The curved door of a robot's cabin hangs from above, and its foot needs a guide that keeps it from swinging in or out when a guest pushes on it. About the door's upright axis and up from the shelf below, the foot is 3 mm thick with an outer radius of 218.4 mm, its edge is 5 mm up, and a soft safety strip on the leaf starts at 12 mm. Two equal guides stand end to end and cover 103° each; for each one the shelf has M3 threads at 206 mm radius, at 8°, 51.5° and 95° from its start. The door must slide dry and quietly over crumbs and carpet dust, and 4,000 guides are needed a year.

The door already hangs from its bearings, so the guide should touch it only when someone pushes. I make a channel 5 mm wide, which leaves 1 mm on each side of the 3 mm foot. Its floor is 3 mm thick, 2 mm below the door's edge, so some dirt can lie there without rubbing.

The channel's walls end 10 mm above the shelf. They overlap the foot by 5 mm and stay 2 mm below the safety strip. Their upper edges are bevelled, which leads the foot in when the door is hung.

Acetal slides dry, and a mould repeats the curved section for both guides. The walls taper for an upward draw.

A 3 mm flange reaches inward to 201 mm radius, where three 5.2 mm holes take metal bushes for the screws. Each guide stops 0.1° short at both ends, so two leave a gap of about 0.8 mm between them.

The part in FreeCAD (millimetres):

```python
"""Door track. The curved channel in which the door's lower edge runs."""

import math
import FreeCAD as App
import Part
from FreeCAD import Vector

WALL = 3
LEAN = 2  # body and door narrow upward by this angle
DOOR_R = 205
DOOR_Z = 481
DOOR_TOP = 864
TRACK_ARC = 103
TRACK_SCREW_R = 206
TRACK_SCREW_ANGLES = (8, 51.5, 95)
TRACK_PLAY = 1
LIMITERS = {3: (5, 7), 4: (6, 9)}
LIMITER_HOLE = {size: sleeve + 0.2 for size, (sleeve, _) in LIMITERS.items()}


def tan(degrees):
    return math.tan(math.radians(degrees))


def bearing_at(radius, degrees):
    """The place at an angle from straight ahead, counted the way the door opens."""
    return radius * math.sin(math.radians(degrees)), -radius * math.cos(math.radians(degrees))


def on_circle(radius, angles):
    return [bearing_at(radius, a) for a in angles]


def turned(corners, first=0, last=360):
    """A section of (radius, z) swung about an upright axis; angles count from straight ahead."""
    points = [Vector(r, 0, z) for r, z in corners]
    section = Part.Face(Part.makePolygon(points + points[:1]))
    solid = section.revolve(Vector(0, 0, 0), Vector(0, 0, 1), last - first)
    return solid.rotated(Vector(0, 0, 0), Vector(0, 0, 1), first - 90)


def door_radius(z):
    return DOOR_R + (DOOR_TOP - z) * tan(LEAN)


outer, inner = door_radius(DOOR_Z) + TRACK_PLAY, door_radius(DOOR_Z) - WALL - TRACK_PLAY
track = turned([(TRACK_SCREW_R - 5, 0), (outer + 2.4, 0), (outer + 2.2, 10), (outer + 0.9, 10), (outer + 0.15, 9), (outer, WALL), (inner, WALL), (inner - 0.15, 9), (inner - 0.9, 10),
                (inner - 2.2, 10), (inner - 2.4, WALL), (TRACK_SCREW_R - 4.9, WALL)], 0.1, TRACK_ARC - 0.1)
holes = [Part.makeCylinder(LIMITER_HOLE[3] / 2, WALL + 2, Vector(x, y, -1))
         for x, y in on_circle(TRACK_SCREW_R, TRACK_SCREW_ANGLES)]

result = track.cut(holes)
Part.show(result)
```
